- Link between shoulder and elbow of a palletizing robot; 150 a year, dusty halls.
- Datum: shoulder axis. y runs along it from the robot's mid-plane, z along the arm. The elbow axis is parallel, at z = 1,250 mm.
- Each axis has a reducer with its output face at y = 132: 250 mm spigot, 18 M16 on R100. Its case's screw heads sweep out to R161 and y = 106.
- Behind the elbow, a crank shaft seats at y = 165: 50 mm pilot, eight M12 on R60.
- A gas spring pushes with 19.5 kN in the plane y = 318, at z = 1,065. Its 45 mm pin seats at y = 299.
- Stop pads: shoulder R208, y = 76, at 58° and 87° from forward; elbow R204, y = 128, at 52° and 222°.
- Shoulder moment: 9,960 N·m from weight, 12,250 at the drive's peak.
- A 30 mm harness runs inside and must be reachable.

The arm must carry bending and twist, hide a harness and hold two reducers true to each other. A closed box does that, and ductile iron, sand cast round a core, gives it in one piece; 150 a year pays for the pattern.

The box is 146 mm deep with 23 mm walls. At each axis a 33 mm web lies between the reducer's seat at y = 132 and the screw heads' seat at y = 165. The near face is milled back to y = 111 over 332 mm, which leaves 5 mm to the sweeping screw heads.

The spring pushes well outside the box, so a ribbed bracket carries its 80 mm boss, which also runs on inside the wall. The stop block at the root and two lugs at the head are cast on.

The harness enters and leaves through 94 × 50 mm slots, where the wall is 13 mm for a grommet. Two windows of 170 × 96 mm let a hand reach the clips. The box's sides have 1.2° of draft.

The model, in FreeCAD:

```python
"""Lower arm."""

import math
import FreeCAD as App
import Part
from FreeCAD import Vector

ARM = 1250
SPRING_Y = 318
SPRING_ALONG = 1065
DRAFT, STOCK, SPOT = 1.2, 3, 2.5  # castings: degrees, millimetres left for machining, and the depth of a spot face
LEAD_IN = 0.8
PITCH = {3: 0.5, 4: 0.7, 5: 0.8, 6: 1, 8: 1.25, 10: 1.5, 12: 1.75, 16: 2, 20: 2.5}
CLEARANCE = {3: 3.4, 4: 4.5, 5: 5.5, 6: 6.6, 8: 9, 10: 11, 12: 13.5, 16: 17.5, 20: 22}
TAP_DRILL = {3: 2.5, 4: 3.3, 5: 4.2, 6: 5, 8: 6.8, 10: 8.5, 12: 10.2, 16: 14, 20: 17.5}
SHEET_SCREW, SHEET_GRIP = (6, 16), 7  # the arm cover's screws stretch over that length, since their holes are relieved above the thread
TOOLING_HOLE = 8  # holds a casting on the machine's table
ZERO_SLOT, ZERO_ANGLE = (8, 4), 100  # width and depth; a gauge key slides into the slots of both links when their axis is at zero
PAD_T = 10
SHOULDER_PAD = (40, 48)
REDUCER_CARRIER, CARRIER_BOLTS = 250, (100, 18, 16)
REDUCER_DOWEL = (10, 24, 112)  # diameter, length, radius on the carrier
CARRIER_DOWEL_ANGLE = 60
BARREL_R = 183
CLIP_D = 30
CLIP_EAR = 9
HARNESS_SLOT = (94, 50)
GROMMET_WALL, GROMMET_ROOM = 13, 9  # a wall is that thick at each grommet, for so far round its opening
ARM_NEAR, ARM_FAR, ARM_PARTING, ARM_WALL = 108, 254, 124, 23
ARM_ROOT_R, ARM_HEAD_R, HEAD_FLANGE_R, HEAD_FLANGE_Y = 175, 140, 183, 148
OUTPUT_Y, OUTPUT_RECESS, OUTPUT_SPIGOT = 132, 298, 6  # both reducers' output faces
HEAD_TRACK = 332  # the face is milled where the reducers' case screws sweep past it
POCKET_D, POCKET_Y = 244, 165
BLOCK_R, BLOCK_ANGLES, BLOCK_Y = (188, 228), (58, 87), 50  # the angles are those of the pads' faces
ZERO_PAD = (26, 28)
HEAD_STOPS, ELBOW_STOP_R = (52, 222), 220
ELBOW_OUTLET_Y, ELBOW_OUTLET_R, ELBOW_OUTLET_SLOPE = 160, 72, 8  # the elbow reducer's grease leaves at the back of the head
BRACKET_Y, BRACKET_PAD_Y = 318, 286  # the rib, and the pad beside it that carries the spring's boss
POCKET_CLIP_AT, POCKET_CLIP_BOSS, ENTRY_AT = (183, 36), (52, 22), (202, 135)  # y and z of the clip in the shoulder's pocket, and of the slot from there into the arm, whose grommet's room keeps off the screws' seat
ARM_COVER_AT, ARM_COVER, ARM_COVER_T, ARM_WINDOW = (80, 480), (450, 150), 2, (170, 96)
ARM_EXIT, ARM_CLIPS, ARM_EARTH_AT = (150, 814), (400, 570), (105, 335)
LOOP_CLIP_AT, LOOP_CLIP_ANGLE = (118, 872), 135  # where the elbow's loop begins, and the way it sets out
SHAFT_PILOT = (50, 6)
SHAFT_BOLTS = (60, 8, 12)
SPRING_WIDTH = 28
SPRING_SHANK = (45, 34)
SPRING_COLLAR = (48, 5)
SPRING_BOSS = 80
KEEPER_SCREW = (12, 90)
SPRING_SEAT = SPRING_WIDTH / 2 + SPRING_COLLAR[1]


class Hub(tuple):
    """A circle (x, y, r) that an outline wraps."""


def polar(r, angle, centre=(0, 0)):
    return centre[0] + r * math.cos(math.radians(angle)), centre[1] + r * math.sin(math.radians(angle))


def slope(run, angle=DRAFT):
    return run * math.tan(math.radians(angle))


def pos(x=0, y=0, z=0):
    return App.Placement(Vector(x, y, z), App.Rotation())


def rot(x=0, y=0, z=0):
    turn = App.Rotation(Vector(1, 0, 0), x) * App.Rotation(Vector(0, 1, 0), y) * App.Rotation(Vector(0, 0, 1), z)
    return App.Placement(Vector(0, 0, 0), turn)


def put(place, shape):
    return shape.transformed(place.toMatrix())


def far(y, x=0, z=0):
    """A face that looks toward +Y; near, up and down likewise."""
    return pos(x, y, z) * rot(x=-90)


def near(y, x=0, z=0):
    return pos(x, y, z) * rot(x=90)


def up(z, x=0, y=0):
    return pos(x, y, z)


def down(z, x=0, y=0):
    return pos(x, y, z) * rot(x=180)


def flip(place, depth=0):
    """The opposite face of a wall of that depth."""
    return place * down(-depth)


def ring_of(place, bolts):
    """A bolt circle (radius, count, ...) on a face; it straddles the x axis."""
    radius, count = bolts[:2]
    return [place * pos(*polar(radius, 180 / count + 360 * k / count)) for k in range(count)]


def pad_seats(angles, r, y, widest):
    """The two ends of a stop block about the Y axis, behind the radial faces of its pads; widest: the y from which it is drafted."""
    back = PAD_T + slope(widest - y)
    return [pos(0, y) * rot(y=turn - angle) * pos(r * (-1 if turn else 1), 0, -back) * rot(x=DRAFT) for angle, turn in zip(angles, (180, 0))]


def outline(nodes, inset=0):
    """A closed wire, anticlockwise: (x, y, r) is a corner with that radius, a Hub a circle that it wraps."""
    spots = [Vector(n[0], n[1], 0) for n in nodes]
    wraps = [n[2] if isinstance(n, Hub) else 0 for n in nodes]
    count, ways, spans = len(nodes), [], []
    for k in range(count):
        run, step = spots[(k + 1) % count] - spots[k], wraps[k] - wraps[(k + 1) % count]
        ways.append(math.atan2(run.y, run.x) + math.asin(step / run.Length))
        shared = all(nodes[i][2] and not wraps[i] for i in (k, (k + 1) % count))
        spans.append(math.sqrt(run.Length**2 - step**2) * (0.48 if shared else 0.96))
    bends = []
    for k, node in enumerate(nodes):
        turn = (ways[k] - ways[k - 1]) % math.tau if wraps[k] else math.remainder(ways[k] - ways[k - 1], math.tau)
        normals = [Vector(math.sin(a), -math.cos(a), 0) for a in (ways[k - 1], ways[k - 1] + turn / 2, ways[k])]
        if wraps[k]:
            bends.append([spots[k] + n * (wraps[k] - inset) for n in normals])
            continue
        mitre = normals[1] * (1 / math.cos(turn / 2))
        r = math.copysign(min(node[2], min(spans[k - 1], spans[k]) / abs(math.tan(turn / 2))), turn)
        centre = spots[k] - mitre * r
        bends.append([centre + n * (r - inset) for n in normals] if r else [spots[k] - mitre * inset])
    edges = []
    for bend, following in zip(bends, bends[1:] + bends[:1]):
        if len(bend) == 3:
            edges.append(Part.Arc(*bend).toShape())
        edges.append(Part.LineSegment(bend[-1], following[0]).toShape())
    return Part.Wire(edges)


def rectangle(length, width, r):
    """Corners of a rounded rectangle about the origin."""
    x, y = length / 2, width / 2
    return [(-x, -y, r), (x, -y, r), (x, y, r), (-x, y, r)]


def oblong(length, width):
    """The two ends of a slot of that overall length."""
    x = (length - width) / 2
    return [Hub((-x, 0, width / 2)), Hub((x, 0, width / 2))]


def prism(place, nodes, length, taper=0):
    """An outline on a face, extruded along the face's normal."""
    if taper:
        ends = [put(place, outline(nodes)), put(place * up(length), outline(nodes, slope(abs(length), taper)))]
        return Part.makeLoft(ends, True, True)
    return put(place, Part.Face(outline(nodes)).extrude(Vector(0, 0, length)))


def slab(nodes, y0, y1, widest=None, edge=0, inset=0):
    """A cast plate between two values of y, drafted away from the widest one, with rounded edges."""
    levels = [y0, y1] if widest is None or not y0 < widest < y1 else [y0, widest, y1]
    wires = [put(near(y), outline(nodes, inset + (0 if widest is None else slope(abs(y - widest))))) for y in levels]
    body = Part.makeLoft(wires, True, True)
    if not edge:
        return body
    ends = sorted(body.Faces, key=lambda f: f.CenterOfMass.y)
    return body.makeFillet(edge, ends[0].Edges + ends[-1].Edges)


def sector(radii, angles, back=0):
    """Corners of a block that follows an arc; its ends lie that far behind the two radial lines."""
    middle, corners = sum(angles) / 2, []
    for r in radii:
        half = (angles[1] - angles[0]) / 2 - math.degrees(math.asin(back / r))
        corners.append([(*polar(r, middle - half), 0), (*polar(r / math.cos(math.radians(half)), middle), r), (*polar(r, middle + half), 0)])
    inner, outer = corners
    return [inner[0], *outer, inner[2], inner[1]]


def turned(*profile):
    """A body of revolution about Z from (radius, z) corners."""
    points = [Vector(r, 0, z) for r, z in profile]
    face = Part.Face(Part.makePolygon(points + points[:1]))
    return face.revolve(Vector(0, 0, 0), Vector(0, 0, 1), 360)


def cone(d, z0, z1, draft=DRAFT):
    """A drafted round of diameter d at z0."""
    return turned((0, z0), (d / 2, z0), (d / 2 - slope(abs(z1 - z0), draft), z1), (0, z1))


def drilled(places, d, depth, tap=0, pitch=0):
    """What drill and tap take out, from the face down."""
    r, thread = d / 2, depth - 3 * pitch
    mouth = [(tap / 2, 1), (tap / 2, -thread), (r, -thread)] if tap else [(r, 1)]
    tool = turned((0, 1), *mouth, (r, -depth), (0, -depth - r / math.tan(math.radians(59))))
    return [put(place, tool) for place in places]


def tapped(places, d, depth, pitch=0):
    return drilled(places, d - pitch if pitch else TAP_DRILL[d], depth + 3 * (pitch or PITCH[d]), d, pitch or PITCH[d])


def clear(places, d, depth):
    return drilled(places, CLEARANCE[d], depth + 1)


def relieved(name, places, clamped):
    """Holes for the screws of a thin sheet: a clearance hole that makes up their grip, and the thread below it."""
    (d, length), relief = SHEET_SCREW, SHEET_GRIP - clamped
    return {name: drilled(places, CLEARANCE[d], relief), name + " threads": tapped([at * up(-relief) for at in places], d, length - SHEET_GRIP + 2 * PITCH[d])}


def milled(place, d, depth, fit=False, island=0):
    """What the cutter takes out; a seat that fits has a lead-in, and an island in its middle stays."""
    r, inner = d / 2, island / 2
    mouth = [(r + LEAD_IN, STOCK + 2), (r + LEAD_IN, 0), (r, -LEAD_IN)] if fit else [(r, STOCK + 2)]
    return put(place, turned((inner, STOCK + 2), *mouth, (r, -depth), (inner, -depth)))


def zero_slot(place, start, end):
    """A radial slot along a face's x, between the cutter's two end places."""
    width, depth = ZERO_SLOT
    return prism(place * up(-depth, (start + end) / 2), oblong(abs(end - start) + width, width), depth + 1)


def machined(casting, seats, holes, notches=()):
    piece = casting
    for seat in seats.values():
        piece = piece.cut(seat)
    for group in holes.values():
        piece = piece.cut(group)
    for notch in notches:
        piece = piece.cut(notch)
    return piece.removeSplitter()


def carrier_dowel(output):
    return output * rot(z=CARRIER_DOWEL_ANGLE) * down(0, REDUCER_DOWEL[2])


def dowel_holes(dowel, *places):
    return drilled(places, dowel[0], dowel[1] / 2 + 1)


def clip_screw(clip, d=CLIP_D):
    return clip * pos(d / 2 + CLIP_EAR, 0)


def spring_seats(face):
    """Spot face and bored pilot for the spring's pin; face is where its collar bears."""
    bore, pilot = SPRING_SHANK
    return {"spring spot": milled(face * up(SPOT), SPRING_BOSS + 8, SPOT), "spring pilot": milled(face, bore, pilot + 2, fit=True)}


def keeper_thread(face):
    return tapped([face * up(-SPRING_SHANK[1] - 2)], KEEPER_SCREW[0], 19)


def stop_lug(angle, reach, turn, centre=(0, 0), root=165):
    """A lug on a barrel: a radial face at that angle, and a back that runs out over turn degrees."""
    corners = [(*polar(root, angle, centre), 0), (*polar(reach, angle, centre), 0), (*polar(reach, angle + 0.15 * turn, centre), 30), (*polar(root, angle + turn, centre), 0)]
    return corners if turn > 0 else corners[::-1]


ARM_OUTLINE = [Hub((0, 0, ARM_ROOT_R)), (252, 570, 3600), Hub((0, ARM, ARM_HEAD_R)), (-22, 900, 1100), (-40, 420, 1100)]
HEAD_FLANGE = [(-20, 900, 0), (150, 900, 0), Hub((0, ARM, HEAD_FLANGE_R)), (-80, 1035, 220)]
BRACKET = [(176, 800, 14), (126, 1160, 14), (84, 1160, 14), Hub((0, SPRING_ALONG, 48)), (86, 950, 120), (134, 800, 14)]
BRACKET_RIB = [*BRACKET[:3], (80, SPRING_ALONG, 300), (100, 950, 300), BRACKET[-1]]
BRACKET_ROOM = [(138, 880, 8), (114, 1100, 8), Hub((0, SPRING_ALONG, 35)), (104, 962, 60)]
SPRING_HEAD_FACE = far(SPRING_Y - SPRING_SEAT, 0, SPRING_ALONG)
ARM_AXES = {"shoulder": 0, "elbow": ARM}
BLOCK_BUMPERS = pad_seats(BLOCK_ANGLES, sum(BLOCK_R) / 2, BLOCK_Y + SHOULDER_PAD[1] / 2 + 2, ARM_NEAR + 4)
ON_ZERO_PAD = near(ARM_NEAR) * rot(z=ZERO_ANGLE)
ARM_NOTCHES = [
    zero_slot(ON_ZERO_PAD * up(ZERO_SLOT[1]), BLOCK_R[0] + ZERO_PAD[0] + 6, BLOCK_R[0] - 6),
    zero_slot(near(ARM_NEAR, 0, ARM) * rot(z=ZERO_ANGLE), BARREL_R + 6, BARREL_R - 10),
]
ELBOW_OUTLET = pos(slope(ELBOW_OUTLET_Y - ARM_PARTING) - ARM_HEAD_R, ELBOW_OUTLET_Y, ARM) * rot(z=-ELBOW_OUTLET_SLOPE) * rot(y=-90)
ELBOW_OUTLET_RUN = -ELBOW_OUTLET.Base.x - ELBOW_OUTLET_R
ARM_SLOT, LOOP_CLIP = near(ARM_NEAR, *ARM_EXIT) * rot(z=90), near(ARM_NEAR, *LOOP_CLIP_AT) * rot(z=LOOP_CLIP_ANGLE - 90)
ARM_ENTRY, POCKET_CLIP = down(ENTRY_AT[1], 0, ENTRY_AT[0]), far(POCKET_CLIP_AT[0], 0, POCKET_CLIP_AT[1])
ON_ARM_COVER = far(ARM_FAR, *ARM_COVER_AT) * rot(z=90)
ARM_WINDOWS = [ON_ARM_COVER * pos(s * (ARM_COVER[0] / 4 - 10), 0) for s in (-1, 1)]
ARM_COVER_SCREWS = [(u * (ARM_COVER[0] / 2 - 40), v * (ARM_COVER[1] / 2 - 12)) for u in (-1, 0, 1) for v in (-1, 1)]
ARM_CLIP_Y = ARM_NEAR + ARM_WALL + 12
ARM_CLIP_PLACES = [far(ARM_CLIP_Y, ARM_COVER_AT[0] - 10, z) for z in ARM_CLIPS]
ARM_EARTH = far(ARM_NEAR + ARM_WALL, *ARM_EARTH_AT)
RECESS_Y = OUTPUT_Y - OUTPUT_SPIGOT
ARM_SEATS = {
    **{f"{name} track": milled(near(ARM_NEAR, 0, z), HEAD_TRACK, STOCK) for name, z in ARM_AXES.items()},
    **{f"{name} recess": milled(near(RECESS_Y - STOCK, 0, z), OUTPUT_RECESS - 4, STOCK) for name, z in ARM_AXES.items()},
    **{f"{name} pilot": milled(near(RECESS_Y, 0, z), REDUCER_CARRIER, OUTPUT_SPIGOT, fit=True) for name, z in ARM_AXES.items()},
    "shoulder screws": milled(far(POCKET_Y + STOCK), POCKET_D - 12, STOCK, island=120),
    "elbow screws": milled(far(POCKET_Y + STOCK, 0, ARM), POCKET_D - 12, STOCK),
    "shaft pilot": milled(far(POCKET_Y, 0, ARM), SHAFT_PILOT[0], SHAFT_PILOT[1] + 1, fit=True),
    **spring_seats(SPRING_HEAD_FACE),
}
ARM_DRAINS = [far(POCKET_Y - 4, x) for x in (-50, 50)]
ARM_HOLES = {
    "carriers": clear([at for z in ARM_AXES.values() for at in ring_of(far(POCKET_Y, 0, z), CARRIER_BOLTS)], 16, POCKET_Y - OUTPUT_Y),
    "crank shaft": tapped(ring_of(far(POCKET_Y, 0, ARM), SHAFT_BOLTS), 12, 18),
    "dowels": dowel_holes(REDUCER_DOWEL, *(carrier_dowel(far(OUTPUT_Y, 0, z)) for z in ARM_AXES.values())),
    "keeper": keeper_thread(SPRING_HEAD_FACE),
    "outlet way": drilled([ELBOW_OUTLET], TOOLING_HOLE, ELBOW_OUTLET_RUN + 4),
    "outlet plug": tapped([ELBOW_OUTLET], 10, 11, 1),
    "outlet": drilled([near(OUTPUT_Y, -ELBOW_OUTLET_R, ARM)], TOOLING_HOLE, ELBOW_OUTLET_Y - OUTPUT_Y - slope(ELBOW_OUTLET_RUN, ELBOW_OUTLET_SLOPE)),
    "earth": tapped([ARM_EARTH], 5, 9),
    **relieved("cover", [ON_ARM_COVER * pos(*at) for at in ARM_COVER_SCREWS], ARM_COVER_T),
    "clips": tapped([clip_screw(at) for at in (POCKET_CLIP, *ARM_CLIP_PLACES, LOOP_CLIP)], 6, 13),
    "bumpers": tapped(BLOCK_BUMPERS, 6, 12),
    "drain ways": drilled(ARM_DRAINS, TOOLING_HOLE, 28),
    "drains": tapped(ARM_DRAINS, 10, 11, 1),
    "tooling": drilled([far(HEAD_FLANGE_Y, *polar(HEAD_TRACK / 2 + TOOLING_HOLE, angle, (0, ARM))) for angle in (90, 150)], TOOLING_HOLE, HEAD_FLANGE_Y - ARM_NEAR + 1),
}


def arm_outer():
    levels = [(ARM_NEAR, 8), (ARM_NEAR + 8, slope(ARM_PARTING - ARM_NEAR - 8)), (ARM_PARTING, 0), (ARM_FAR - 22, slope(ARM_FAR - 22 - ARM_PARTING)), (ARM_FAR, 8)]
    arm = Part.makeLoft([put(near(y), outline(ARM_OUTLINE, inset)) for y, inset in levels], True, True)
    pieces = [slab(HEAD_FLANGE, ARM_NEAR, HEAD_FLANGE_Y, ARM_PARTING)]
    for angle, turn in zip(HEAD_STOPS, (-42, 24)):
        pieces.append(slab(stop_lug(angle, ELBOW_STOP_R, turn, (0, ARM)), ARM_NEAR, HEAD_FLANGE_Y, ARM_PARTING))
    pieces.append(slab(sector(BLOCK_R, BLOCK_ANGLES, PAD_T), BLOCK_Y, ARM_NEAR + 4, ARM_NEAR + 4))
    pieces.append(prism(ON_ZERO_PAD * up(-1, BLOCK_R[0] + ZERO_PAD[0] / 2), rectangle(*ZERO_PAD, 4), ZERO_SLOT[1] + 1, 5))
    pieces.append(slab(BRACKET, ARM_FAR - 16, BRACKET_PAD_Y, ARM_FAR - 16, 6, 2))
    pieces.append(slab(BRACKET_RIB, ARM_FAR - 16, BRACKET_Y, ARM_FAR - 16, 6))
    pieces.append(put(SPRING_HEAD_FACE, cone(SPRING_BOSS, SPOT, BRACKET_PAD_Y - 8 - SPRING_HEAD_FACE.Base.y, -3)))
    for piece in pieces:
        arm = arm.fuse(piece)
    arm = arm.removeSplitter()
    for z in ARM_AXES.values():
        arm = arm.cut(put(near(ARM_NEAR, 0, z), cone(OUTPUT_RECESS, 1, ARM_NEAR - RECESS_Y + STOCK, 3)))
        arm = arm.cut(put(near(ARM_NEAR, 0, z), cone(168, 0, ARM_NEAR - OUTPUT_Y - 3, 3)))
        arm = arm.cut(put(far(POCKET_Y + STOCK, 0, z), cone(POCKET_D - 6, 0, BRACKET_Y - POCKET_Y, -2)))
    arm = arm.cut(put(far(ARM_FAR), cone(172, 0, POCKET_Y - 4 - ARM_FAR, 2)))
    boss = prism(POCKET_CLIP * pos(7, 0), rectangle(*POCKET_CLIP_BOSS, 10), POCKET_Y - 6 - POCKET_CLIP_AT[0], -2)
    return arm.fuse(boss).removeSplitter()


def arm_room():
    room = slab(ARM_OUTLINE, ARM_NEAR + ARM_WALL, ARM_FAR - ARM_WALL, ARM_PARTING, 10, ARM_WALL)
    room = room.fuse(slab(BRACKET_ROOM, ARM_FAR - ARM_WALL - 14, BRACKET_PAD_Y - ARM_WALL, edge=6)).removeSplitter()
    for z in ARM_AXES.values():
        room = room.cut(Part.makeCylinder(ARM_ROOT_R - 10, 400, Vector(0, ARM_PARTING - 200, z), Vector(0, 1, 0)))
    boss = turned((0, -74), (20, -74), (22, -50), (SPRING_BOSS / 2 - 2, -50), (SPRING_BOSS / 2, 0), (0, 0))
    room = room.cut(put(SPRING_HEAD_FACE * rot(z=-90), boss))  # the spring pin's boss runs on inside
    room = room.cut([put(at * pos(10, 0), cone(64, 0, -16, -8)) for at in ARM_CLIP_PLACES])
    openings = [prism(at * up(2), rectangle(*ARM_WINDOW, 30), -ARM_WALL - 6) for at in ARM_WINDOWS]
    for at in (ARM_ENTRY, ARM_SLOT):  # the harness comes in from the shoulder's pocket and leaves toward the forearm
        openings.append(prism(at * up(2), oblong(*HARNESS_SLOT), -GROMMET_WALL - 4))
    for at, depth in ((ARM_ENTRY, 40), (flip(ARM_ENTRY, GROMMET_WALL), 30), (flip(ARM_SLOT, GROMMET_WALL), ARM_WALL)):  # room for the grommets' lips
        openings.append(prism(at, oblong(*(size + 2 * GROMMET_ROOM for size in HARNESS_SLOT)), depth))
    for opening in openings:
        room = room.fuse(opening)
    return room.removeSplitter()


arm = arm_outer().cut(arm_room())

result = machined(arm, ARM_SEATS, ARM_HOLES, ARM_NOTCHES)
Part.show(result)
```
